Job: the driven wheel of a 3.3 to 1 reduction in a flying toy. Heights are from its lower face.

- Pinion: acetal, 10 teeth, module 0.3, 20 degrees, profile shift +0.35, 3.78 mm over its tips. Its axis is 6.45 mm away, give or take 0.1; it covers heights -0.6 to 3.2.
- Shaft: steel, with a knurled seat of 1.6 mm. A 2.4 mm collar on it must stop the wheel with its top at 2.4.
- At rest the lower face lies on a fixed plastic tube, 4.1 mm outside and 2.5 inside.
- Posts stand round it: stay within 11 mm across.
- Torque: 4 mN m at full power, 10 for a moment in a jam. Hover at 6,800 rpm, dry, indoors. It should run quietly.
- 200,000 needed each year.

3.3 to 1 with 10 teeth means 33. The wheel takes a profile shift of -0.35 against the pinion's +0.35, which keeps the centres at 0.3 × 43 / 2 = 6.45 mm. It comes out 10.3 mm across, inside the posts. Tip clearance is 0.12 mm and the teeth are thinned by 0.08, so it still runs with the centres 0.1 mm off.

The load is small: even a jam gives 10 N mm / 4.95 mm = 2 N at the teeth, so a width of 2 mm is enough. PA6 runs quietly and dry against acetal.

A 0.9 mm web joins rim and hub, which saves weight and evens the walls. The hub, 3.4 mm across, rises to 2.4 mm to meet the collar; its 1.55 mm bore grips the knurl. The lower face is flat, for the tube. In the mould, teeth and bore lie in the same half, so they run true to each other.

The model, in FreeCAD:

```python
"""Gear."""

import math
import FreeCAD as App
import Part
from FreeCAD import Vector

ROOT_R = 0.3  # in the inside corners of mouldings
MODULE = 0.3
GEAR_TEETH = 33
SHIFT = 0.35
ADDENDUM, DEDENDUM, BACKLASH = 0.95, 1.35, 0.08  # the mesh runs with its centres 0.1 off either way
GEAR_W, GEAR_WEB, GEAR_RIM_D, GEAR_HUB_D, GEAR_HUB_H = 2, 0.9, 7.2, 3.4, 2.4
GEAR_SEAT_D = 1.6
PRESS = 0.05  # how much smaller a moulded bore is than what is pressed in


def involute_outline(teeth, shift, thinning=0):
    """Spur teeth of 20 degrees, the first one on +x."""
    pressure = math.radians(20)
    pitch_r = MODULE * teeth / 2
    base_r, tip_r, root_r = pitch_r * math.cos(pressure), pitch_r + MODULE * (ADDENDUM + shift), pitch_r - MODULE * (DEDENDUM - shift)
    involute = lambda angle: math.tan(angle) - angle
    half = (MODULE * (math.pi / 2 + 2 * shift * math.tan(pressure)) - thinning) / (2 * pitch_r) + involute(pressure)
    start_r = max(base_r, root_r)
    middle_r = (start_r + tip_r) / 2

    def polar(radius, angle):
        return Vector(radius * math.cos(angle), radius * math.sin(angle), 0)

    def flank(radius, tooth, side):
        angle = 2 * math.pi * tooth / teeth + side * (half - involute(math.acos(min(base_r / radius, 1))))
        return polar(radius, angle)

    edges = []
    for tooth in range(teeth):
        tip_middle = polar(tip_r, 2 * math.pi * tooth / teeth)
        root_middle = polar(root_r, 2 * math.pi * (tooth + 0.5) / teeth)
        if start_r > root_r:
            edges.append(Part.LineSegment(flank(root_r, tooth, -1), flank(start_r, tooth, -1)).toShape())
        edges.append(Part.Arc(*(flank(r, tooth, -1) for r in (start_r, middle_r, tip_r))).toShape())
        edges.append(Part.Arc(flank(tip_r, tooth, -1), tip_middle, flank(tip_r, tooth, 1)).toShape())
        edges.append(Part.Arc(*(flank(r, tooth, 1) for r in (tip_r, middle_r, start_r))).toShape())
        if start_r > root_r:
            edges.append(Part.LineSegment(flank(start_r, tooth, 1), flank(root_r, tooth, 1)).toShape())
        edges.append(Part.Arc(flank(root_r, tooth, 1), root_middle, flank(root_r, tooth + 1, -1)).toShape())
    return Part.Face(Part.Wire(edges))


def press_bore(diameter, length, tight=PRESS):
    """A moulded bore for a pressed shaft, standing on z = 0, with its lead-in at the top."""
    radius = (diameter - tight) / 2
    bore = Part.makeCylinder(radius, length)
    return bore.fuse(Part.makeCone(radius, radius + 0.15, 0.3, Vector(0, 0, length - 0.3))).removeSplitter()


gear = involute_outline(GEAR_TEETH, -SHIFT, BACKLASH).extrude(Vector(0, 0, GEAR_W))
gear = gear.cut(Part.makeCylinder(GEAR_RIM_D / 2, GEAR_W, Vector(0, 0, GEAR_WEB)))
gear = gear.fuse(Part.makeCylinder(GEAR_HUB_D / 2, GEAR_HUB_H)).removeSplitter()
corners = [e for e in gear.Edges if isinstance(e.Curve, Part.Circle) and abs(e.CenterOfMass.z - GEAR_WEB) < 0.01]
gear = gear.makeFillet(ROOT_R, corners)
gear = gear.cut(press_bore(GEAR_SEAT_D, GEAR_HUB_H))

result = gear
Part.show(result)
```
